The wrist of a palletizing robot hangs by two lugs on either side of the arm's eye, and this is the right-hand half of its pivot, fitted from outside. From the lug's outer face inward, the lug has a 56 mm bore 84 mm long and six M6 threads on 84 mm, a 0.46 mm shim lies on that face, a seal runs on 56 mm, and a tapered bearing of 50 mm bore and 20 mm width begins at 98 mm. At 170 mm it meets the left half across a 0.5 mm ring; that half ends in a 35 mm spigot, 6 mm long, with an M16 thread, so that the two can be drawn into one axle against the bearings' thrust. It carries about 8 kN across its axis, and 300 are made a year.

The two halves have to act as one axle, so this one is a sleeve for a long M16 screw. The screw passes a 17.5 mm hole and pulls on the left half's thread. Its head sits in a bore 20 mm deep, out of the way.

I turn it from heat-treated 42CrMo4 and grind the 56 mm seat and the 50 mm journal. The shoulder between them bears on the bearing's cone, so tightening the screw sets both bearings to the thickness of the ring. A 47 mm nose reaches the middle, with a 35 mm recess 7 mm deep that centres on the spigot and leaves 1.5 mm free at its end.

At the lug's inner face 8 kN acts on a lever of about 24 mm. That is 190 N m, or 11 MPa in the bored 56 mm section. The 102 mm flange is 10 mm thick, with six counterbored screw holes.

The model, in build123d:

```python
"""Tie journal."""

import math
from collections import namedtuple
from build123d import *

STOCK = 4
LEAD_IN = 0.8
SLIP = 0.04
PUSH = 0.01
PITCH = {3: 0.5, 4: 0.7, 5: 0.8, 6: 1, 8: 1.25, 10: 1.5, 12: 1.75, 16: 2, 20: 2.5, 24: 3}
CLEAR = {3: 3.4, 4: 4.5, 5: 5.5, 6: 6.6, 8: 9, 10: 11, 12: 13.5, 16: 17.5}
SINK = {5: 10, 6: 11, 8: 15, 10: 18, 12: 20, 16: 26}
SIDES = {"+X": (1, 0, 0), "-X": (-1, 0, 0), "+Y": (0, 1, 0), "-Y": (0, -1, 0), "+Z": (0, 0, 1), "-Z": (0, 0, -1)}
Round = namedtuple("Round", "r z radius")  # a rounded corner of a turned section
Hub = namedtuple("Hub", "x y r")  # an outline wraps round it
Bore = namedtuple("Bore", "side at steps face", defaults=[0])  # steps: (diameter, depth); face: the diameter that is faced
Holes = namedtuple("Holes", "side spots d depth kind sink pitch cone", defaults=["drill", None, 0, 0])  # drill, tap or ream; sink: (diameter, height) over the spot; cone: a countersink's diameter
Pad = namedtuple("Pad", "side low high")  # a faced pad: two corners of the stock that comes off
Keyway = namedtuple("Keyway", "side start end wide deep")  # along Z: the middles of its round ends, on its floor
PIVOT_BEARING, PIVOT_SEAL = (50, 80, 20), (56, 80, 8)
EYE_R = 51
CAP_CIRCLE = 84
PIVOT_SEAT = 52
WRIST_HALF = 170
JOURNAL_FLANGE = 10
JOURNAL_SHIM = 0.46
JOURNAL_NOSE, TIE_SHIM = 47, (35, 45, 0.5)  # the wrist's journals meet in the arm's eye, on a DIN 988 ring that is picked to set the bearings
JOURNAL_END = WRIST_HALF + JOURNAL_SHIM - TIE_SHIM[2] / 2
TIE_SCREW, TIE_SEAT, TIE_SPIGOT = 16, 10, 6  # the screw that draws them together, the seat of its head, and the spigot that centres them


def outline(corners, grow=0.0):
    """A face through corners (x, y, radius) and round hubs, anticlockwise, grown all round."""
    count = len(corners)
    spots = [Vector(c[0], c[1]) for c in corners]
    wraps = [c.r if isinstance(c, Hub) else 0 for c in corners]
    normals = []
    for k in range(count):
        step = spots[(k + 1) % count] - spots[k]
        lean = math.degrees(math.asin((wraps[(k + 1) % count] - wraps[k]) / step.length))
        normals.append(step.normalized().rotate(Axis.Z, -90 - lean))
    arcs = []
    for k, corner in enumerate(corners):
        before, after = normals[k - 1], normals[k]
        turn = math.degrees(math.atan2(before.cross(after).Z, before.dot(after)))
        if isinstance(corner, Hub):
            centre, radius, turn = spots[k], corner.r, turn % 360
        else:
            radius = math.copysign(corner[2] if len(corner) > 2 else 0, turn)
            centre = spots[k] - (before + after) * (radius / (1 + before.dot(after)))
        arcs.append([centre + before.rotate(Axis.Z, turn * part) * (radius + grow) for part in (0, 0.5, 1)])
    edges = []
    for arc, following in zip(arcs, arcs[1:] + arcs[:1]):
        if (arc[2] - arc[0]).length > 1e-6:
            edges.append(Edge.make_three_point_arc(*arc))
        edges.append(Edge.make_line(arc[2], following[0]))
    return Face(Wire(edges))


def turned(section):
    """A body of revolution about Z from its half section (r, z, corner radius)."""
    with BuildPart() as part:
        revolve(Plane.XZ * outline(section), Axis.Z)
    return part.part


def eased(section):
    """A half section, anticlockwise, with a chamfer on each outer corner: 0.5, or the corner's third size."""
    out = []
    for before, corner, after in zip(section[-1:] + section, section, section[1:] + section[:1]):
        a, b, c = (Vector(p[0], p[1]) for p in (before, corner, after))
        size = corner[2] if len(corner) > 2 else 0.5
        if isinstance(corner, Round):
            out.append(corner)
        elif b.X and size and (b - a).cross(c - b).Z > 0:
            out += [tuple(b + (other - b).normalized() * size)[:2] for other in (a, c)]
        else:
            out.append(corner[:2])
    return out


def prism(plane, corners, low, high):
    """An outline on a plane, extruded from low to high along its normal."""
    with BuildPart() as part:
        extrude(plane.offset(low) * outline(corners), high - low, dir=plane.z_dir)
    return part.part


def facing(side, at):
    """The place of a face at a point, its Z toward that side."""
    return Plane(at, x_dir=(0, 1, 0) if side[1] == "X" else (1, 0, 0), z_dir=SIDES[side]).location


def circle_of(side, at, diameter, count, start=0.0):
    """The points of a bolt circle."""
    return [tuple((facing(side, at) * Rot(Z=start + 360 * k / count) * Pos(diameter / 2)).position) for k in range(count)]


def has_lead_in(bore, d):
    """A step is chamfered unless it lies behind a narrow shoulder."""
    return not any(0 < wider - d < 13 for wider, _ in bore.steps)


def bore_section(bore):
    """Half section of a stepped bore below its face."""
    section, top = [(0, 3 * STOCK)], 0
    if bore.face:
        section += [(bore.face / 2, 3 * STOCK), (bore.face / 2, 0)]
    else:
        section += [(bore.steps[0][0] / 2 + LEAD_IN, 3 * STOCK)]
    for d, depth in bore.steps:
        section += [(d / 2 + LEAD_IN, -top), (d / 2, -top - LEAD_IN)] if has_lead_in(bore, d) else [(d / 2, -top)]
        section.append((d / 2, -depth))
        top = depth
    return section + [(0, -top)]


def hole_section(holes):
    """Half section of a hole: its counterbore, its thread at the major diameter, the tap drill and its point."""
    r, depth = holes.d / 2, holes.depth
    section = [(0, holes.sink[1]), (holes.sink[0] / 2, holes.sink[1]), (holes.sink[0] / 2, 0), (r, 0)] if holes.sink else [(0, 1), (r, 1)]
    if holes.cone:
        section = [(0, 1), (holes.cone / 2, 1), (holes.cone / 2, 0), (r, r - holes.cone / 2)]
    if holes.kind == "tap":
        pitch = holes.pitch or PITCH[holes.d]
        section += [(r, -depth), (r - pitch / 2, -depth)]
        r, depth = r - pitch / 2, depth + 3 * pitch
    return section + [(r, -depth), (0, -depth - r * math.tan(math.radians(20)) * (holes.d <= 25))]


def machined(feature):
    """What the machining of a faced pad, a keyway, a bore or a set of holes takes away."""
    if isinstance(feature, Pad):
        return [Solid.make_box(*(Vector(feature.high) - Vector(feature.low)), Plane(feature.low))]
    if isinstance(feature, Keyway):
        start, end = Vector(feature.start), Vector(feature.end)
        return [prism(Plane(start, x_dir=end - start, z_dir=SIDES[feature.side]), [Hub(0, 0, feature.wide / 2), Hub((end - start).length, 0, feature.wide / 2)], 0, feature.deep + 1)]
    if isinstance(feature, Bore):
        return [facing(feature.side, feature.at) * turned(bore_section(feature))]
    hole = turned(hole_section(feature))
    return [facing(feature.side, spot) * hole for spot in feature.spots]


def machine(features):
    """Cuts the features from the part that is being built: pads and keyways, then bores, then holes."""
    for kind in (Pad, Keyway, Bore, Holes):
        if solids := [solid for feature in features.values() if isinstance(feature, kind) for solid in machined(feature)]:
            add(solids, mode=Mode.SUBTRACT, clean=False)


def flange_holes(circle, count, screw, seat, sunk, side="-Z", start=0):
    """Counterbored screw holes through a flange."""
    return {"screws": Holes(side, circle_of("+Z", (0, 0, seat), circle, count, start), CLEAR[screw], 4 + (abs(seat) if abs(seat) < 9 else 16), sink=(SINK[screw], sunk + 1))}


def journal_flank():
    """From the underside of its flange; its shoulder bears on the bearing's cone, and its nose on the other journal's."""
    journal, seat, shoulder = (PIVOT_BEARING[0] - PUSH) / 2, (PIVOT_SEAL[0] - SLIP / 2) / 2, WRIST_HALF + JOURNAL_SHIM - PIVOT_SEAT - PIVOT_BEARING[2]
    tip = shoulder + PIVOT_BEARING[2]
    return [(EYE_R, -JOURNAL_FLANGE, 1.5), (EYE_R, 0), (seat, 0), (seat, shoulder, 0.8), (journal, shoulder), (journal, tip, 1), (JOURNAL_NOSE / 2, tip), (JOURNAL_NOSE / 2, JOURNAL_END, 1)]


def tie_journal_section():
    """The right journal, which the tie screw passes."""
    hole, head, recess, floor = CLEAR[TIE_SCREW] / 2, SINK[TIE_SCREW] / 2, TIE_SHIM[0] / 2, JOURNAL_END - TIE_SPIGOT - 1
    return eased([(hole, TIE_SEAT, 0), (head, TIE_SEAT), (head, -JOURNAL_FLANGE), *journal_flank(), (recess, JOURNAL_END), (recess, floor), (hole, floor, 0)])


def wrist_journal_holes():
    return flange_holes(CAP_CIRCLE, 6, 6, -4, 6, start=30)


section = tie_journal_section()
features = wrist_journal_holes()

with BuildPart() as part:
    revolve(Plane.XZ * outline(section), Axis.Z)
    machine(features or {})

result = part.part
```
